Bearing housings on a rail cart need a cover on each side where the shaft passes through. The shaft is 75 mm across there and turns at 26 rpm; the seal is a standard 75 x 100 x 10 mm lip seal.

Datum is the housing's outer face. The bore is 130 mm, and the bearing's outer ring should be stopped 24.35 mm below the face, which leaves it 0.15 mm of play. The ring's end face is solid from 112 mm diameter outward; inside that, rollers turn. Four M8 threads sit on a 152 mm circle. A wheel hub, 110 mm across, turns 15 mm outside the face. The ring can push on the cover with 7.8 kN. Scale and grit outside, grease inside, 600 a year.

The cover does three jobs: it stops the bearing ring, holds the seal and keeps a store of grease. At 600 a year I cast it in sand from ductile iron and turn only the working faces.

The flange is 176 mm across and 10 mm thick, which leaves 5 mm to the hub. The bolts' hexagon heads are 5.3 mm high, but they stand clear round the hub: 137 mm are free between them, and it is 110 mm across. A 129.9 mm spigot, 24.35 mm long, centres it and stops the ring. The spigot is hollow to 116 mm, so it bears on the ring's solid part and stays off the rollers. Each of the four M8 bolts holds about 2 kN of the thrust.

The seal sits in a 100 mm seat from the inside. A 4 mm lip in front of it has a 77 mm hole, 1 mm clear of the shaft all round, and shields the rubber from grit. The hollow behind the seal holds the grease. It stays as cast, with 3° of draft.

The part in CadQuery (millimetres):

```python
"""Seal cover."""

import math
import cadquery as cq

BEARING_D = 130
BEARING_W = 31
COLLAR_D = 75
LEAD_IN = 1
BOX_W = 80
COVER_D, COVER_T, COVER_PCD, COVER_ROOM, COVER_PLAY = 176, 10, 152, 116, 0.1
COVER_DRAFT = 3
RING_PLAY = 0.15  # at each spigot, so that the covers seat and the two bearings of an axle find their distance
SPIGOT_L = (BOX_W - BEARING_W) / 2 - RING_PLAY
SEAL_D = 100
SEAL_W = 10
SEAL_LIP = 4
SEAL_GAP = 1
CLEAR = {4: 4.5, 5: 5.5, 6: 6.6, 8: 9, 12: 13.5, 16: 17.5}  # clearance holes


def tan(degrees):
    return math.tan(math.radians(degrees))


SPIGOT_D = BEARING_D - COVER_PLAY
SEAL_FLOOR = COVER_T - SEAL_LIP
SEAL_MOUTH = SEAL_FLOOR - SEAL_W - 2


def grease_room(floor):
    """The corner of a cover's cast hollow."""
    return COVER_ROOM / 2 - (SPIGOT_L + floor) * tan(COVER_DRAFT), floor, 3


def bearing_cover(inside, corner):
    """The flange stands on z = 0; the spigot below it stops the bearing's outer ring."""
    corner_r, corner_z, radius = corner
    return (
        cq.Workplane("XZ")
        .polyline([(COVER_ROOM / 2, -SPIGOT_L), (SPIGOT_D / 2 - LEAD_IN, -SPIGOT_L), (SPIGOT_D / 2, LEAD_IN - SPIGOT_L), (SPIGOT_D / 2, 0),
                   (COVER_D / 2, 0), (COVER_D / 2, COVER_T - LEAD_IN), (COVER_D / 2 - LEAD_IN, COVER_T), *inside, (corner_r, corner_z)])
        .close()
        .revolve(360, (0, 0, 0), (0, 1, 0))
        .edges("%CIRCLE")
        .filter(lambda e: abs(e.radius() - corner_r) < 1e-3)
        .fillet(radius)
        .faces(">Z")
        .workplane(origin=(0, 0, COVER_T))
        .polarArray(COVER_PCD / 2, 45, 360, 4)
        .hole(CLEAR[8])
    )


throat = COLLAR_D / 2 + SEAL_GAP

result = bearing_cover([(throat, COVER_T), (throat, SEAL_FLOOR), (SEAL_D / 2, SEAL_FLOOR), (SEAL_D / 2, SEAL_MOUTH + LEAD_IN),
                        (SEAL_D / 2 + LEAD_IN, SEAL_MOUTH)], grease_room(SEAL_MOUTH))
```
